On a wheelbarrow, the rear wall of the tray leans back between the two handles and needs something to rest on. This part spans the handles and backs that wall.

Positions are in mm from the ground under the wheel's axle.
- Each handle is a steel tube 32 in diameter. The attachment points on the handle axes are 889 behind, 524 high and 228 either side of the middle. There the handles slope down towards the wheel at about 46°.
- The wall is to be backed along a level line over its middle 200, with the support centred 822 behind and 597 high.
- The wall pushes with up to 300 N, a quarter of the full load.
- It lives outdoors, often wet, and is fixed for good before the frame is painted.
- Quantity: 50,000 a year.

The wall's line lies forward of and above the attachment points, so a straight bar would miss it. I bend a 20 x 1.5 tube into a shallow arch that leans forward. Treated as a simple beam, 300 N at the middle of a 433 mm span gives 32 Nm. On a section modulus of 375 mm³ that is about 87 MPa, comfortable in S355.

Two bends of 50 mm radius leave about 223 mm of straight crown, enough for the 200 asked.

A round end would have to be notched to fit a round handle. I press each end flat instead: 16 mm long, about 31 wide and 3 thick, with 24 mm of transition back to round. The flat's width lies along the handle, so there is a long weld on each face. A 3 mm hole in the underside of each leg vents the weld and lets water out.

The part in FreeCAD (millimetres):

```python
"""Cross tube, drawn in the arch's own plane: the origin lies midway between the attachment points, x runs across the barrow and y up the arch's forward lean."""

import math
import FreeCAD as App
import Part
from FreeCAD import Vector

HANDLE_BEND = Vector(-1071, 254, 714)
HIP = Vector(-685, 199, 312)
BRACE_D, BRACE_WALL, BRACE_BEND_R = 20, 1.5, 50
FLAT_L = 16
FLAT_W = math.pi * (BRACE_D - BRACE_WALL) / 2 + BRACE_WALL
FLAT_RUN = 1.2 * BRACE_D  # from flat to round
CROSS_TUBE = dict(root=HANDLE_BEND + (HIP - HANDLE_BEND).normalize() * 264, shoulder=Vector(-822, 133, 597), short=16.35)
DRAIN_D, DRAIN_AT = 3, FLAT_L + FLAT_RUN + 4  # under the foot of each leg: it vents the weld and lets water out


def rounded_path(corners, radius):
    edges = []
    at = corners[0]
    for before, corner, after in zip(corners, corners[1:], corners[2:]):
        u = (corner - before).normalize()
        v = (after - corner).normalize()
        half = u.getAngle(v) / 2
        a = corner - u * (radius * math.tan(half))
        b = corner + v * (radius * math.tan(half))
        middle = corner + (v - u).normalize() * (radius / math.cos(half) - radius)
        edges += [Part.makeLine(at, a), Part.Arc(a, middle, b).toShape()]
        at = b
    edges.append(Part.makeLine(at, corners[-1]))
    return Part.Wire(edges)


def bent_tube(corners, radius, d, wall):
    path = rounded_path(corners, radius)
    normal = corners[1] - corners[0]
    outer, inner = [
        path.makePipeShell([Part.Wire([Part.makeCircle(r, corners[0], normal)])], True, False)
        for r in (d / 2, d / 2 - wall)
    ]
    return outer.cut(inner)


def arch_corners(root, shoulder, short):
    """The centre line in the arch's own plane; each end stops short of its root."""
    rise = math.hypot(shoulder.x - root.x, shoulder.z - root.z)
    top, foot = Vector(shoulder.y, rise, 0), Vector(root.y, 0, 0)
    end = foot + (top - foot).normalize() * short
    return [Vector(-end.x, end.y, 0), Vector(-top.x, top.y, 0), top, end]


def flat_outline(inset, z):
    """The outline of the flat end at height z, inset from its outside."""
    r = max(2 * (BRACE_WALL - inset), 0.2) / 2
    x = FLAT_W / 2 - inset - r
    return Part.Wire([
        Part.makeLine(Vector(-x, -r, z), Vector(x, -r, z)),
        Part.Arc(Vector(x, -r, z), Vector(x + r, 0, z), Vector(x, r, z)).toShape(),
        Part.makeLine(Vector(x, r, z), Vector(-x, r, z)),
        Part.Arc(Vector(-x, r, z), Vector(-x - r, 0, z), Vector(-x, -r, z)).toShape(),
    ])


def flat_to_round(inset):
    """The run from the flat end to the round tube, inset from its outside."""
    circle = Part.makeCircle(BRACE_D / 2 - inset, Vector(0, 0, FLAT_L + FLAT_RUN))
    return Part.makeLoft([flat_outline(inset, FLAT_L), Part.Wire([circle])], True, False)


corners = arch_corners(**CROSS_TUBE)

leg = (corners[1] - corners[0]).normalize()
under = Vector(leg.y, -leg.x, 0)
end = App.Placement(corners[0], App.Rotation(Vector(0, 0, 1), under, leg, "ZXY"))
start = corners[0] + leg * (FLAT_L + FLAT_RUN)

flat = (
    Part.Face(flat_outline(0, 0))
    .extrude(Vector(0, 0, FLAT_L))
    .fuse(flat_to_round(0))
    .cut(flat_to_round(BRACE_WALL))
)
flat.Placement = end
flat = Part.Compound([flat])
tube = bent_tube([start, *corners[1:3], Vector(-start.x, start.y, 0)], BRACE_BEND_R, BRACE_D, BRACE_WALL)

drain = Part.makeCylinder(DRAIN_D / 2, BRACE_D, corners[0] + leg * DRAIN_AT, under)

middle, across = Vector(0, 0, 0), Vector(1, 0, 0)
result = (
    tube.fuse(flat)
    .fuse(flat.mirror(middle, across))
    .cut(drain)
    .cut(drain.mirror(middle, across))
)
Part.show(result)
```
